- Closes the foot of one side wall of an outdoor firewood shelter and ties together its posts, legs and floor bearer.
- Datum: mid-depth of the wall, at the level of the leg shoulders on which the piece stands.
- Two posts, from 170 to 225 mm either side. Each has a housing 18 mm deep in its outer face, reaching out to 215.5 mm and up to 110.5 mm, with an 8 mm radius in the top corner. A 6.5 mm hole runs through each post at 185 mm out, 75 mm up.
- The floor bearer touches the inner face; it has 2.8 mm pilots 41 mm either side, 75 mm up.
- Leg tongues touch the inner face too, with 2.8 mm pilots 150 mm either side, 14 mm up.
- Four wall slats hang on their own screws above the top edge, with their feet 110 mm up, and weigh about 30 N together.
- Rain and splash from the ground.
- 800 a year.

The piece has to drop into two routed housings and finish flush with the posts, so it is a planed board of pressure-treated pine, 18 mm thick, 430 mm long and 108 mm high. That leaves 0.5 mm at each end, enough for paint and sawing error, and 2.5 mm above in the housings, for swelling in height. Pine grows about 0.25% across the grain for each 1% of moisture, so from 15% to 20% a board of 110 mm would gain 1.4 mm: 0.9 mm more than the housings would allow, while the slats would leave no room at all. The 108 mm gain 1.4 mm too, but have 2 mm free under the slats, so 0.6 mm is left over; the slats, 30 N together, hang on their own screws. The top corners are routed to 8 mm radius, because square ones would foul the housings' round corners.

The grain runs lengthwise, so the board ties post to post in its strong direction. Two 6.5 mm countersunk holes line up with the holes in the posts. Four of 4.5 mm meet the pilots in the bearer and the leg tongues; the lowest stand 14 mm from the edge, over three screw diameters, so the board should not split.

The long edges are eased to 2 mm to hold paint. The board is sawn to a stop, drilled in a jig, brushed with preservative on its cuts and holes, and painted before assembly.

The part in CadQuery (millimetres):

```python
"""Base board. The origin is its centre, 54 mm above the leg shoulders; +x is outside and +z up."""

import cadquery as cq

DEPTH = 450
POST = 55
FOOT = 110  # ground clearance
LEVELS = (205, 640, 1065)  # tops of the floor and the two shelves
RAIL_H = 40
CLAD = 18  # thickness of slats, base boards and back boards
EASE = 2  # radius on the long edges of planed stock
JOINT = 12.5
BAY = DEPTH - 2 * POST
POST_Y = (DEPTH - POST) / 2
RAIL_Z = [z - RAIL_H / 2 for z in LEVELS]
SLAT_PITCH = 82
SLAT_Y = [(k - 1.5) * SLAT_PITCH for k in range(4)]  # the deck boards lie at the same pitch
INSET = 10  # legs, base boards and belt rails stop short of the corners
SIDE_L = DEPTH - 2 * INSET
BASE_H = 108  # leaves 2 mm under the slats for swelling
BASE_R = 8  # the base board's top corners follow its routed housing
BASE_Z = FOOT + BASE_H / 2
LEG_D = 85
TONGUE_D = INSET + LEG_D - POST
TONGUE_SCREW_Z = FOOT + 14
FRAME_SCREW = (6, 120)
CLAD_SCREW = (4, 50)
BOTH = (-1, 1)

BASE_FRAME_HOLES = [(e * (POST_Y - JOINT), RAIL_Z[0] - BASE_Z) for e in BOTH]
BASE_HOLES = [(e * y, z - BASE_Z) for e in BOTH
              for y, z in ((SLAT_Y[2], RAIL_Z[0]), ((BAY - TONGUE_D) / 2, TONGUE_SCREW_Z))]

outline = (
    cq.Workplane("YZ")
    .rect(SIDE_L, BASE_H)
    .extrude(CLAD, both=True)
    .edges("|X and >Z")
    .fillet(BASE_R)
)

board = (
    cq.Workplane("XY")
    .box(CLAD, SIDE_L, BASE_H)
    .edges("|Y")
    .fillet(EASE)
    .intersect(outline)
    .copyWorkplane(cq.Workplane("YZ", origin=(CLAD / 2, 0, 0)))
    .pushPoints(BASE_FRAME_HOLES)
    .cskHole(FRAME_SCREW[0] + 0.5, 2 * FRAME_SCREW[0], 90)
    .pushPoints(BASE_HOLES)
    .cskHole(CLAD_SCREW[0] + 0.5, 2 * CLAD_SCREW[0], 90)
)

result = board
```
